This shield closes an oil-filled conveyor pulley at one end, runs on a bearing and drives the shell from a ring gear. Measured inward from its outer face, the shell (317 mm outside, 306 mm bore) starts at 7 mm, is sealed by a 295 x 4 mm O-ring and is locked at 19 mm by four M6 screws with nuts and four 6 mm pins, alternating every 45°; the 50 x 90 x 20 mm roller bearing lies at 15 to 35 mm, under a 129 mm cap with four M6 screws on a 110 mm circle; the ring gear, 259.95 mm across, bears at 44 mm, with six M10 bolts, each in a blind thread with a 12 x 2 mm O-ring sunk in the gear round it, and two 8 mm dowels on a 240 mm circle; and a pinion reaches out to 42 mm, between radii of 47 and 103 mm. It passes 843 N m at a start and carries 11.5/2 + 3.9 = 9.6 kN in running, outdoors; 1,500 are needed a year.

Cast iron, sand cast and then machined, gives hub, web, rim and pads in one stiff piece. The belt's load travels round the shell seat as the drum turns and would work a loose fit, so the spigot is 306.09 mm, 0.09 mm tight. The bearing's outer ring turns under its load too, and gets an 89.972 mm bore.

The O-ring groove starts 35 mm in, behind the lock holes at 19 mm, so those holes need no seals. Eight pads inside the rim are milled flat at a radius of 143 mm. They seat the nuts and give the pins 10 mm of iron.

The ring gear is centred in a 260 mm bore and bolted to a pad 15 mm thick. The back, relieved inside 218 mm to an 8 mm web, clears the pinion by 3 mm. The dowel holes are blind and leave about 4 mm of iron, so oil can't follow them out. The recessed web has a shallow cast chequer.

CAD program (CadQuery, mm):

```python
"""Gear shield."""

import math
import cadquery as cq

rim_break = 0.5
shell_seat_d = 306
lip_d, lip_thickness, lip_chamfer = 316, 7, 1.5
recess_d, recess_floor_d, recess_depth = 294, 288, 29
hub_d, hub_root_d = 130, 132
web_thickness, shield_depth = 8, 48
shield_press, shield_pilot_play = 0.09, 0.12  # H7/r6 in the shell, as the belt's load goes round this seat; the land ahead of the O-ring only guides
gear_pad_bore, gear_pad_depth = 218, 44
hub_back_d, hub_back_depth, hub_shoulder_d = 116, 39, 82
shield_groove_depth = 35
shield_groove_d = 300
shield_groove_width = 5.6
grid_pitch, grid_width, grid_depth, grid_inner_d, grid_outer_d = 8, 1.6, 0.3, 141, 277
gear_bolt_count = 6
gear_bolt_circle = 240
boss_d, boss_height, boss_flank = 25, 1, 45
lock_count, lock_depth, lock_start = 4, 19, 47  # radial screws, with a spring pin midway between each two
lock_screw_d = 6
lock_pin_d, lock_pin_length = 6, 16
pad_radius, pad_width, pad_height, pad_flank, pad_blend = 143, 26, 4.5, 45, 5  # a pad inside the rim under each nut and pin
pad_stock, pad_seat_depth, pad_seat_corner, pad_seat_fillet = 2.5, 28.5, 4.5, 3  # each pad is milled flat
cap_screw_count = 4
cap_screw_circle = 110
cap_screw_start = 14
cap_thread_depth = 18
drum_bearing, drum_bearing_depth = (50, 90, 20), 35  # NU210 takes belt and tooth force at the gear end and lets the drum grow; 6210 locates it at the other
drum_bearing_press = 0.028
ring_d = 260
ring_dowel_angles, ring_dowel_depth = (90, 270), 8  # only the 260 mm bore centres the ring; the spring dowels follow when it is bolted down, and back up the bolts
cast_draft = 1.5
dowel_d = 8
clearance = {3: 3.4, 4: 4.5, 5: 5.5, 6: 6.6, 10: 11}
pitch = {2.5: 0.45, 3: 0.5, 4: 0.7, 5: 0.8, 6: 1, 10: 1.5}


def tan(degrees):
    return math.tan(math.radians(degrees))


def polar(radius, degrees, z=0):
    return cq.Vector(radius * math.cos(math.radians(degrees)), radius * math.sin(math.radians(degrees)), z)


def spaced(count, start=0):
    return [start + 360 * k / count for k in range(count)]


def radial(radius, degrees, z=0):
    """A plane on a cylinder, with its normal pointing outward and x along the drum."""
    return cq.Plane(origin=polar(radius, degrees, z), xDir=(0, 0, 1), normal=polar(1, degrees))


def half_section(*corners):
    """Half the section of a round piece, through corners (r, z), or (r, z, radius) where one is rounded."""
    points = [c[:2] for c in corners]
    sketch = cq.Sketch().polygon([*points, points[0]])
    for r, z, *radius in corners:
        if radius:
            sketch = sketch.reset().vertices(cq.selectors.NearestToPointSelector((r, z, 0))).fillet(radius[0])
    return cq.Workplane("XZ").placeSketch(sketch.reset())


def turned(*corners, angle=360):
    """A half section revolved about the z axis."""
    return half_section(*corners).revolve(angle, (0, 0, 0), (0, 1, 0))


def drilled(d, depth, thread=0, thread_depth=0, point=118):
    """The room of a blind hole below z = 0, with the drill's point and, if tapped, the thread at its major diameter."""
    mouth = [(thread / 2, 0), (thread / 2, -thread_depth), (d / 2, -thread_depth)] if thread else [(d / 2, 0)]
    return turned((0, 0), *mouth, (d / 2, -depth), (0, -depth - d / 2 / tan(point / 2)))


def tapped(d, depth):
    return drilled(round(d - pitch[d], 1), depth + 3 * pitch[d], d, depth)


def boss(d, height, angle):
    """A cast boss on z = 0, d across at its top."""
    return cq.Solid.makeCone(d / 2 + height * tan(angle), d / 2, height)


web_back = -recess_depth - web_thickness
gear_bolt_holes = [polar(gear_bolt_circle / 2, angle) for angle in spaced(gear_bolt_count)]
ring_dowels = [polar(gear_bolt_circle / 2, angle) for angle in ring_dowel_angles]
gear_shield_back = [  # the ring gear's seat
    (ring_d / 2 + 0.5, -shield_depth), (ring_d / 2, 0.5 - shield_depth), (ring_d / 2, -gear_pad_depth), (gear_pad_bore / 2, -gear_pad_depth), (gear_pad_bore / 2 - 4, web_back, 5),
    (hub_back_d / 2 + 4, web_back), (hub_back_d / 2, -hub_back_depth), (hub_shoulder_d / 2, -hub_back_depth),
]
shield_breaks = [  # chamfers where the turned face meets the cast walls of recess and hub
    [(r - side, 1), (r + 2 * side, -2), (r + 2 * side, 1)] for r, side in ((recess_d / 2 + rim_break, -1), (hub_d / 2 - rim_break, 1))
]


def shield_grid(bosses):
    """The chequer of vee grooves that is cast into the web: one solid for each groove."""
    grooves, lines = [], 2 * int(grid_outer_d / 2 / grid_pitch)
    groove = (
        cq.Workplane("XZ", origin=(0, 0, -recess_depth))
        .polyline([(0, -grid_depth), (grid_width, grid_depth), (-grid_width, grid_depth)])
        .close()
        .extrude(grid_outer_d, both=True)
        .val()
    )
    family = cq.Workplane("XY").rarray(grid_pitch, 1, lines, 1).eachpoint(lambda loc: groove.moved(loc), True)
    web = (
        cq.Workplane("XY")
        .circle(grid_outer_d / 2)
        .circle(grid_inner_d / 2)
        .pushPoints(bosses)
        .circle(boss_d / 2 + 1)
        .extrude(-shield_depth)
    )
    for angle in (0, 90):
        grooves += web.intersect(family.rotate((0, 0, 0), (0, 0, 1), angle)).solids().vals()
    return cq.Workplane("XY").newObject(grooves)


def shield_section(back):
    """Origin in the outer face; the shield lies below it. The corners of its back run from the rim to the hub."""
    spigot, pilot = (shell_seat_d + shield_press) / 2, (shell_seat_d - shield_pilot_play) / 2
    bearing, groove = (drum_bearing[1] - drum_bearing_press) / 2, shield_groove_d / 2
    return [
        (bearing, -1), (bearing + 1, 0), (hub_d / 2, 0), (hub_root_d / 2, -recess_depth, 4), (recess_floor_d / 2, -recess_depth, 5), (recess_d / 2, 0),
        (lip_d / 2 - lip_chamfer, 0), (lip_d / 2, -lip_chamfer), (lip_d / 2, 0.5 - lip_thickness), (lip_d / 2 - 0.5, -lip_thickness), (spigot, -lip_thickness),
        (spigot, -shield_groove_depth), (groove, -shield_groove_depth), (groove, -shield_groove_depth - shield_groove_width), (pilot, -shield_groove_depth - shield_groove_width),
        (pilot, 2 - shield_depth), (pilot - 1, -shield_depth), *back, (hub_shoulder_d / 2, -drum_bearing_depth), (bearing, -drum_bearing_depth),
    ]


def lock_pad():
    """One pad as cast, on +x: round about its hole, straight down to the web, leaning with the draft, and blended into its stretch of the rim."""
    height, back, stretch = pad_stock + pad_height - 1, shield_groove_d / 2, 90 / lock_count
    top = pad_width / 2 - pad_stock * tan(pad_flank)
    foot = top + height * tan(pad_flank)
    wall = turned(
        (recess_floor_d / 2 + 0.1, -recess_depth), (back, -recess_depth), (back, 0), (recess_d / 2 + 0.1, 0), angle=stretch
    ).rotate((0, 0, 0), (0, 0, 1), -stretch / 2)
    cone = cq.Workplane(obj=cq.Solid.makeCone(top, foot, height)).rotate((0, 0, 0), (0, 0, 1), 180)
    mound = (
        cq.Workplane("YZ")
        .polyline([(-top, 0), (top, 0), (foot, height), (-foot, height)])
        .close()
        .extrude(-recess_depth)
        .union(cone)
    )
    place = radial(pad_radius - pad_stock, 0, -lock_depth).location * cq.Location((0, 0, 0), (0, 1, 0), -2 * cast_draft)
    below = cq.Workplane("XY", origin=(pad_radius, 0, -recess_depth)).rect(4 * pad_width, 4 * pad_width).extrude(-shield_depth)
    corners = cq.selectors.BoxSelector((pad_radius, -foot, 1 - recess_depth), (back, foot, -1))  # where the mound meets the rim
    return cq.Workplane(obj=mound.val().moved(place)).cut(below).union(wall).edges(corners).fillet(pad_blend)


def shield_casting(section, bosses):
    """A revolved section with the pads in its rim and the bosses on its web."""
    pad = lock_pad().val()
    stud = boss(boss_d - 2 * boss_height * tan(boss_flank), boss_height, boss_flank)
    pads = cq.Workplane("XY").polarArray(0, lock_start, 360, 2 * lock_count).eachpoint(lambda loc: pad.moved(loc), True)
    studs = cq.Workplane("XY", origin=(0, 0, -recess_depth)).pushPoints(bosses).eachpoint(lambda loc: stud.moved(loc), True)
    return turned(*section).union(pads).union(studs)


def shield_cuts():
    """What is machined in the shield after facing: the face's chamfers, the cap's threads, the pads' seats, and the holes of screws and pins."""
    rim_chamfer, hub_chamfer = [turned(*section) for section in shield_breaks]
    thread = tapped(6, cap_thread_depth).val()
    threads = (
        cq.Workplane("XY")
        .pushPoints([polar(cap_screw_circle / 2, angle) for angle in spaced(cap_screw_count, cap_screw_start)])
        .eachpoint(lambda loc: thread.moved(loc), True)
    )
    seat = (
        cq.Workplane("XY")
        .rect(2 * pad_seat_corner + 1, pad_width + 2 * pad_seat_corner)
        .extrude(-pad_seat_depth)
        .edges("|Z")
        .fillet(pad_seat_corner)
        .faces("<Z")
        .edges()
        .fillet(pad_seat_fillet)
        .val()
    )
    seats = (
        cq.Workplane("XY")
        .polarArray(pad_radius - pad_seat_corner - 0.5, lock_start, 360, 2 * lock_count)
        .eachpoint(lambda loc: seat.moved(loc), True)
    )
    cuts = rim_chamfer.union(hub_chamfer).union(threads).union(seats)
    for d, start in ((clearance[lock_screw_d], lock_start), (lock_pin_d, lock_start + 180 / lock_count)):
        for angle in spaced(lock_count, start):
            cuts = cuts.union(cq.Workplane(radial(pad_radius - 1, angle, -lock_depth)).circle(d / 2).extrude(lock_pin_length))
    return cuts


bolt_holes = cq.Workplane("XY").pushPoints(gear_bolt_holes).circle(clearance[10] / 2).extrude(-shield_depth)
dowel_hole = drilled(dowel_d, ring_dowel_depth + 0.5).rotate((0, 0, 0), (1, 0, 0), 180).val()
dowel_holes = (
    cq.Workplane("XY", origin=(0, 0, -gear_pad_depth))
    .pushPoints(ring_dowels)
    .eachpoint(lambda loc: dowel_hole.moved(loc), True)
)

result = (
    shield_casting(shield_section(gear_shield_back), gear_bolt_holes)
    .cut(shield_cuts())
    .cut(bolt_holes)
    .cut(dowel_holes)
    .cut(shield_grid(gear_bolt_holes), clean=False)
)
```
